In a planetary carrier, a retaining plate must stand at a fixed distance from the carrier disc, so that the planets between them turn freely.

1. Each planet is 8 mm wide, has a 0.3 mm thrust washer at each end, and needs 0.2 mm of end play in all.
2. Three planets, 11.1 mm over the teeth, have their centres 6.75 mm from the axis.
3. An M2 × 14 screw passes through the 1.5 mm plate and this part into the 4 mm carrier. The three screws stand 8.5 mm from the axis, midway between planets.
4. The assembly turns at up to 180 rpm in grease.
5. The three in a set must hold the plate parallel.
6. 15,000 a year.

Adding up the stack gives the length: 8 + 2 × 0.3 + 0.2 = 8.8 mm. That is the one size that matters, so the post is a plain tube faced to length from 11SMnPb30 bar, which cuts cleanly at 15,000 a year.

Its centre is 7.77 mm from the nearest planet centres. With an outside diameter of 3.5 mm it clears the teeth by 7.77 − 5.55 − 1.75 = 0.47 mm. The 2.2 mm bore lets the M2 screw pass and leaves a wall of 0.65 mm. The screw spends 10.3 mm on plate and post, and so has 3.7 mm left for the carrier's thread. Only the outer edges are chamfered, by 0.15 mm, which keeps most of the narrow end faces for clamping.

The part in build123d (millimetres):

```python
"""Carrier post. Three of them hold the retaining plate off the carrier, which leaves the planets their end play."""

from build123d import *

threads = {2: (0.4, 1.6, 2.2), 2.5: (0.45, 2.05, 2.9), 3: (0.5, 2.5, 3.4), 4: (0.7, 3.3, 4.5)}
planet_width = 8
washer_t = 0.3
planet_play = 0.1
post_d = 3.5
plate_thread = 2
post_length = planet_width + 2 * (washer_t + planet_play)
spacer_edge = 0.15


def sleeve_section(bore, outside, length, edge, z=0):
    """A plain ring's section. Its four edges are broken by edge, or left sharp if that is 0, as here."""
    with BuildSketch(Plane.XZ) as section:
        with Locations((bore / 2, z)):
            Rectangle((outside - bore) / 2, length, align=Align.MIN)
        if edge:
            chamfer(section.vertices(), edge)
    return section.sketch


with BuildPart() as post:
    revolve(sleeve_section(threads[plate_thread][2], post_d, post_length, 0), Axis.Z)
    chamfer(post.edges().filter_by(GeomType.CIRCLE).group_by(SortBy.RADIUS)[-1], spacer_edge)

result = post.part
```
